The first segment of a robot finger needs an outer body round its steel linkage, which is 8.1 mm wide and carries the finger's loads. Measured from the knuckle pivot, the next pivot lies 32 mm up the finger and 3 mm toward the palm; both are 3 mm pins, 10.6 mm long between heads about 4 mm across and up to 1 mm high, which should not stand out. The body turns 84° about the knuckle, past a cover edge 11.5 mm behind the pivot, while a fixed 6 mm wide bracket that comes from below ends up on its palm side. A 5 mm push rod also comes from below, to a pin on the linkage that in the straight finger lies 5.3 mm behind and 4.75 mm below the knuckle pivot. At the far end the next segment folds 88° toward the palm. A soft grip layer will be moulded onto the body, the next finger is 19.3 mm away, and 2,000 are made a year.

Since steel inside carries the loads, this can be a moulded PC-ABS shell. It is 14.4 mm wide at the knuckle and slims toward the far pivot, which leaves nearly 5 mm to the next finger.

The root's back follows an 11.1 mm radius about the knuckle. The gap to the cover's edge therefore stays at 0.4 mm for about the first 25° of the turn. Then the tunnel's open back, nearly 9 mm wide, comes past the edge. The cheeks beside it still pass within 1.3 mm, but between them the gap is open to the linkage.

A tunnel for the linkage runs right through. It is narrowest, 8.2 mm, at 23 mm height, where cores from both ends meet, and widens both ways so that they pull out. The tunnel is open toward the palm at the bottom for the bracket and at the top for the folding segment. From 5.8 mm below the knuckle pivot down, it is open toward the back as well, for the push rod.

Hexagonal pockets sink the pivot heads and keep them from turning. About 1 mm of wall remains under each. At the far pivot the body's side curves in toward the palm, so the body is still about 13.5 mm wide there, which keeps the hexagonal head just under the surface. With 0.3 mm less on each side, the head would stand out by 0.2 mm at its edge. A recess 0.6 mm deep takes the grip layer.

The part in CadQuery (millimetres):

```python
"""Inner segment."""

import math
import cadquery as cq

PIVOT_D = 3
MOULDED_PLAY = 0.1
HEX_POCKET_AF = 4.2
PIVOT_SHORT = 10.6
MIDDLE_JOINT = (3, 32)
ROOT_R = 11.1
INNER_ROWS = [(-ROOT_R + 0.1, -1.6, 1.4, 6, 2.8, 2.8), (-10.3, -4.1, 3.6, 6.4, 2.8, 2.8), (-8.5, -7.1, 6.1, 6.8, 2.7, 2.8), (-5, -9.9, 8.3, 7.1, 2.7, 2.9),
              (0, -ROOT_R, 9.3, 7.2, 2.7, 3), (6, -10.8, 9.8, 7.2, 2.7, 3), (11, -10.1, 9.5, 7.1, 2.7, 3), (17, -9.4, 8.4, 7, 2.7, 3),
              (24, -8.8, 6.8, 6.9, 2.8, 3.3), (29, -8.5, 7, 6.8, 2.9, 4.2), (37, -8.2, 8.4, 6.6, 3, 5)]  # the last two are wide enough to sink the far pivot's heads
INNER_END = [(-12, 36), (-8, 34, 1), (-5.4, 32.2, 3), (-1.6, 31.5, 2), (-0.1, 35.6, 3.4), (6.6, 35.6, 3.4), (6.6, 29.8, 2), (4.6, 28.2, 0.6), (9, 25.6), (12, 25.6), (12, 40), (-12, 40)]
SLEEVE_BAND = [(-14, -1.8), (-11, -0.2), (0, 4.6, 30), (13, 8), (13, 19.8), (-12, 34.3)]
SLEEVE_OVAL = [(-14, 3.6), (-1, 11.4, 3.6), (-6, 22, 30), (-10, 32), (-14, 32)]
SLEEVE_BED = 0.6
INNER_TUNNEL_LOW = [[(-16, -14, 14, 4.45, 0.5), (-5.8, -14, 14, 4.35, 0.5)], [(-5.8, -8.7, 14, 4.35, 1.2), (6.2, -8, 14, 4.25, 2)], [(6.2, -8, 8, 4.25, 2), (23, -6.7, 4.4, 4.1, 1.5)]]
INNER_TUNNEL_HIGH = [[(23, -6.7, 4.4, 4.1, 1.5), (27.2, -6.75, 4.5, 4.14, 1.5)], [(27.2, -6.75, 12, 4.14, 1.5), (42, -6.9, 12, 4.27, 1.5)]]


def outline(corners, plane="XY", origin=(0, 0, 0)):
    """A closed wire through the corners; a third number rounds that corner."""
    points, ends = [cq.Vector(c[0], c[1], 0) for c in corners], []
    for k, (c, p) in enumerate(zip(corners, points)):
        if len(c) == 2:
            ends.append((p, p))
            continue
        a, b = points[k - 1] - p, points[(k + 1) % len(points)] - p
        u, v = a.normalized(), b.normalized()
        half = math.acos(u.dot(v)) / 2
        room = [side.Length * (0.49 if len(other) > 2 else 0.98) for side, other in ((a, corners[k - 1]), (b, corners[(k + 1) % len(points)]))]
        back = min(c[2] / math.tan(half), *room)
        r = back * math.tan(half)
        ends.append((p + u * back, p + v * back, p + (u + v).normalized() * (r / math.sin(half) - r)))
    wire = cq.Workplane(plane, origin=origin).moveTo(ends[0][0].x, ends[0][0].y)
    for k, end in enumerate(ends):
        if k:
            wire = wire.lineTo(end[0].x, end[0].y)
        if len(end) == 3:
            wire = wire.threePointArc((end[2].x, end[2].y), (end[1].x, end[1].y))
    return wire.close()


def even(rows, count):
    """Rows at even steps, on curves that pass through the given ones and never overshoot them."""
    steps = [math.hypot(b[0] - a[0], max(abs(v - u) for u, v in zip(a[1:4], b[1:4]))) for a, b in zip(rows, rows[1:])]
    rates = [[(v - u) / h for u, v in zip(a, b)] for a, b, h in zip(rows, rows[1:], steps)]
    slopes = [rates[0], *([2 * p * q / (p + q) if p * q > 0 else 0 for p, q in zip(a, b)] for a, b in zip(rates, rates[1:])), rates[-1]]
    out = []
    for i in range(count):
        s, k = i * sum(steps) / (count - 1), 0
        while k < len(steps) - 1 and s > steps[k]:
            s, k = s - steps[k], k + 1
        t, h = s / steps[k], steps[k]
        out.append([(1 + 2 * t) * (1 - t) ** 2 * a + t * (1 - t) ** 2 * h * p + t * t * (3 - 2 * t) * b + t * t * (t - 1) * h * q
                    for a, b, p, q in zip(rows[k], rows[k + 1], slopes[k], slopes[k + 1])])
    return out


def section(row, spans=10):
    """The outline of a row: a back and a front half that meet on the widest line."""
    z, x0, x1, half, mid, back, front = row
    edges = []
    for deep, power in ((x0 - mid, back), (x1 - mid, front)):
        fine = []
        for k in range(401):
            t = k * math.pi / 400
            rise = math.sin(t) ** (2 / power) if 0 < k < 400 else 0
            out = half * math.copysign(abs(math.cos(t)) ** (2 / power), math.cos(t))
            fine.append(cq.Vector(mid + deep * rise, out, z))
        run = [0]
        for a, b in zip(fine, fine[1:]):
            run.append(run[-1] + (b - a).Length)
        points, i = [fine[0]], 0
        for k in range(1, spans):
            s = run[-1] * k / spans
            while run[i + 1] <= s:
                i += 1
            points.append(fine[i] + (fine[i + 1] - fine[i]) * ((s - run[i]) / (run[i + 1] - run[i])))
        points.append(fine[-1])
        ways = [cq.Vector(math.copysign(run[-1] / spans, way * deep), 0, 0) for way in (1, -1)]
        edges.append(cq.Edge.makeSpline(points, tangents=ways, parameters=list(range(spans + 1)), scale=False))
    return cq.Wire.assembleEdges(edges)


def skin(rows, under=0, count=14):
    """A smooth solid along z through the rows, lying `under` them by so much."""
    rows = even([(z, x0, x1, half, (x0 + x1) / 2, back, front) for z, x0, x1, half, back, front in rows], count)
    wires = []
    for k, row in enumerate(rows):
        a, b = rows[max(k - 1, 0)], rows[min(k + 1, count - 1)]
        inset = [under * min(math.hypot(1, (b[i] - a[i]) / (b[0] - a[0])), 1.5) * (1 if i == 1 else -1) for i in range(1, 4)]
        wires.append(section((row[0], *(v + d for v, d in zip(row[1:4], inset)), *row[4:])))
    return cq.Workplane(obj=cq.Solid.makeLoft(wires))


def tunnel(stages):
    """The drafted room that a side core leaves, stage by stage."""
    def ring(z, x0, x1, half, r):
        return outline([(x0, -half, r), (x1, -half, r), (x1, half, r), (x0, half, r)], origin=(0, 0, z)).val()

    return [cq.Workplane(obj=cq.Solid.makeLoft([ring(*row) for row in stage], True)) for stage in stages]


def pivot_seats(places, long, bore=PIVOT_D + MOULDED_PLAY):
    """What a hexagon-headed pivot of this length takes out of a moulding: its bore, and a pocket on each side."""
    tools = []
    for x, z in places:
        def across(y):
            return cq.Workplane(cq.Plane(origin=(x, y, z), xDir=(0, 0, 1), normal=(0, 1, 0)))

        tools.append(across(-long / 2 - 1).circle(bore / 2).extrude(long + 2))
        for way in (1, -1):
            tools.append(across(way * long / 2).polygon(6, 2 * HEX_POCKET_AF / 3 ** 0.5).extrude(way * 4))
    return tools


def sleeve_zone():
    band = outline(SLEEVE_BAND, "XZ", (0, 10, 0)).extrude(20)
    return band.cut(outline(SLEEVE_OVAL, "XZ", (0, 10, 0)).extrude(20))


def inner_body():
    """The inner segment before its tunnel is cored."""
    bed = sleeve_zone().cut(skin(INNER_ROWS[3:], SLEEVE_BED, count=12))
    body = skin(INNER_ROWS, count=18)
    body = body.cut(outline(INNER_END, "XZ", (0, 10, 0)).extrude(20))
    body = body.cut(bed)
    for tool in pivot_seats([(0, 0), MIDDLE_JOINT], PIVOT_SHORT):
        body = body.cut(tool)
    return body


def make_inner_segment():
    segment = inner_body()
    for stage in tunnel(INNER_TUNNEL_LOW + INNER_TUNNEL_HIGH):
        segment = segment.cut(stage)
    return segment


result = make_inner_segment()
```
